Under each rotor pod of a toy quadcopter a cover closes the floor, shields a hot motor and lets its cooling air out; 200,000 are needed a year. Measured from the rotor axis and the pod's underside, the motor is 12 mm across, stands 14.2 mm toward the hull and reaches 13.7 mm down, with solder tabs out to 7.3 mm from its own axis, and it loses about 3 W in hover. The pod's floor is 38 mm across, with a lobe 20 mm across on the motor's axis and in it a 16.2 mm hole for the motor and its air. It has four pegs, 2 mm thick and 1.2 long, on a 16 mm radius at 45° to the arm, and two holes for 2 mm screws 15 mm to either side of the axis, where the 5.6 mm wide ears of a blade guard may also have to go under the screw heads.

The cap has to follow two round things on different centres, so it is a shallow bowl 37 mm across with a separate bulge for the motor. ABS, injection moulded with 1.1 mm walls, suits a cover that touches nothing hot.

The bulge is 18.6 mm across and 17 deep. It leaves about 2 mm round the can and 2 mm under it, which is the air's way out. Five slots about 3 mm wide, 35° apart, open its side toward the hull. The boss on the rotor axis has more vents in its floor.

The rim fits round the four pegs with 0.3 to 0.4 mm to spare, so they centre the cap before the screws go in. Each screw sits in an open pocket 6 mm wide on a 1.2 mm seat. The pocket gives the guard's ear room under the same screw.

CAD program (build123d, mm):

```python
"""Motor cap."""

import math
from build123d import *

WALL = 1.1
DRAFT = 0.6
OUTLET_R, OUTLET_W, OUTLET_TOP, OUTLET_STEP = 7.5, 3, -5.5, 35  # the cooling air runs down the arm and along the motor, and leaves by the cap
POD_SCREW_V = 15
CAP_D, CAP_BOSS_D, CAP_BOSS_H, CAP_BULGE_H, CAP_SEAT = 37, 17, 19, 17, 1.2
CLEAR_D = 2.2
MODULE = 0.4
PINION_TEETH = 11
GEAR_TEETH = 60
CENTRES = MODULE * (PINION_TEETH + GEAR_TEETH) / 2


def polygon(corners, radius=0):
    with BuildSketch() as sketch:
        Polygon(*corners, align=None)
        if radius:
            fillet(sketch.vertices(), radius)
    face = sketch.face()
    return face if face.normal_at().Z > 0 else -face


def oblong(length, width, radius=0, at=(0, 0)):
    return polygon([(at[0] + a * length / 2, at[1] + b * width / 2) for a, b in ((-1, -1), (1, -1), (1, 1), (-1, 1))], radius)


def drawn(face, root, tip, draft=DRAFT, grow=0):
    """A drafted prism between two heights. It has the face's size, plus grow, at its tip and widens toward its root."""
    wire, spread = face.outer_wire(), abs(tip - root) * math.tan(math.radians(draft))
    ends = [(wire.offset_2d(more, kind=Kind.INTERSECTION) if abs(more) > 1e-6 else wire).moved(Pos(0, 0, z)) for more, z in ((grow + spread, root), (grow, tip))]
    return Solid.make_loft(ends, ruled=True) if draft else Solid.extrude(Face(ends[0]), (0, 0, tip - root))


def drum(d, depth, edge, lean, wall=0):
    """A cup's outside, or with wall its inside: d across at z = 0, leaning in toward its rounded end at z = depth."""
    way, slope = math.copysign(1, depth), math.tan(math.radians(lean))
    r, end = d / 2 - wall, depth - way * wall
    with BuildPart() as cup:
        with BuildSketch(Plane.XZ) as section:
            Polygon((0, -2 * way), (r + 2 * slope, -2 * way), (r - slope * abs(end), end), (0, end), align=None)
            fillet(section.vertices().sort_by_distance((r, end, 0))[0], edge - wall)
        revolve()
    return cup.solid()


def air_outlets():
    """Five slots in the side of the motor's bulge."""
    slot = drawn(oblong(4, OUTLET_W, 0, (OUTLET_R + 2, 0)), -CAP_BULGE_H - 1, OUTLET_TOP, 1.5, -0.2)
    return [slot.moved(Location((CENTRES, 0), n * OUTLET_STEP)) for n in range(-2, 3)]


def body(wall):
    with BuildPart() as bowl:
        add(drum(CAP_D, -11, 10, 6, wall))
        add(drum(CAP_BOSS_D + 1, -CAP_BOSS_H, 1.8, 1.5, wall))
        with Locations((CENTRES, 0)):
            add(drum(CAP_BOSS_D + 1.6, -CAP_BULGE_H, 1.8, 1, wall))
        for way in (-1, 1):  # open pockets for the screws and the guard's ears
            add(drawn(oblong(6, 12, 2.9, (0, way * (POD_SCREW_V + 3))), -CAP_BOSS_H, -CAP_SEAT + (CAP_SEAT + 3) * bool(wall), 1, wall), mode=Mode.SUBTRACT)
    return bowl.part

with BuildPart() as cap:
    add(body(0))
    split(bisect_by=Plane.XY, keep=Keep.BOTTOM)
    add(body(WALL), mode=Mode.SUBTRACT)
    add(air_outlets(), mode=Mode.SUBTRACT)
    with Locations((0, -POD_SCREW_V), (0, POD_SCREW_V)):
        Cylinder(CLEAR_D / 2, 4 * CAP_SEAT, mode=Mode.SUBTRACT)
    with BuildSketch(Plane.XY.offset(-CAP_BOSS_H)):  # vents
        Circle(5.8)
        Circle(4.4, mode=Mode.SUBTRACT)
        Rectangle(14, 1.4, mode=Mode.SUBTRACT)
        Rectangle(1.4, 14, mode=Mode.SUBTRACT)
        with PolarLocations(2.2, 4, 45):
            Circle(0.8)
    extrude(amount=WALL, mode=Mode.SUBTRACT)

result = cap.part
```
